Two brake leads run along the top of a motor, from under a low cover into a terminal box. Where cover and box meet, coolant could follow the leads in, and this seal must stop it.
- The passage is an arch: 12 mm wide at its foot, 5.5 mm high, flanks leaning in at 15 degrees, upper corners R1.5. It is about 4 mm deep in the box and 3.5 mm deep in the cover.
- The foot of the arch is closed by a flat gasket.
- Leads: 1.5 mm across, 5 mm apart, 2.75 mm above the foot.
- Box and cover are each screwed down from above.
- The housing below reaches 100 °C.
- Needed: 20,000 a year.

One block of solid silicone bridges the joint: 7 mm long, half under the box and half under the cover. Silicone stays springy at 100 °C, where common rubbers would set and leak.

The block has the arch's shape, drawn 0.6 mm larger at the flanks' feet and in height. When box and cover come down, the leaning flanks turn that downward push into side pressure as well, so it seals all round and not only at the crown. The squeeze is about 10 %, low enough for small screws.

The two holes are exactly as wide as the leads, and the squeeze closes them on the insulation. They have no slit, since a slit would be a leak path, so the block is threaded on before the leads get their plug.

It is pressed in a mould that parts at one end, so no flash runs across a sealing face.

The part in CadQuery (millimetres):

```python
"""Cover gasket. A rubber block on the brake leads, half under the terminal box and half under the cover.

Its foot is at y = 0, y is up, and z runs along the leads.
"""

from math import radians, tan
import cadquery as cq

BRAKE_WIRE = 1.5
ARCH_W, ARCH_H, ARCH_SLOPE, ARCH_L, ARCH_SQUEEZE = 12, 5.5, 15, 3.5, 0.6  # in box and cover, over the rubber block that bridges their joint
BRAKE_LEAD_Y, BRAKE_LEAD_Z = 2.5, ARCH_H / 2


def slope(height, angle):
    return height * tan(radians(angle))


def arch_outline(grow=0):
    """Its flanks lean in, so that the screws squeeze the rubber block all round."""
    foot, height = ARCH_W / 2 + grow, ARCH_H + grow
    crown = foot - slope(height, ARCH_SLOPE)
    return (
        cq.Sketch()
        .polygon([(-foot, 0), (foot, 0), (crown, height), (-crown, height), (-foot, 0)])
        .vertices(">Y")
        .fillet(1.5)
        .reset()
    )


gasket = (
    cq.Workplane("XY")
    .placeSketch(arch_outline(ARCH_SQUEEZE))
    .extrude(2 * ARCH_L)
    .pushPoints([(-BRAKE_LEAD_Y, BRAKE_LEAD_Z), (BRAKE_LEAD_Y, BRAKE_LEAD_Z)])
    .circle(BRAKE_WIRE / 2)
    .cutThruAll()
)

result = gasket
```
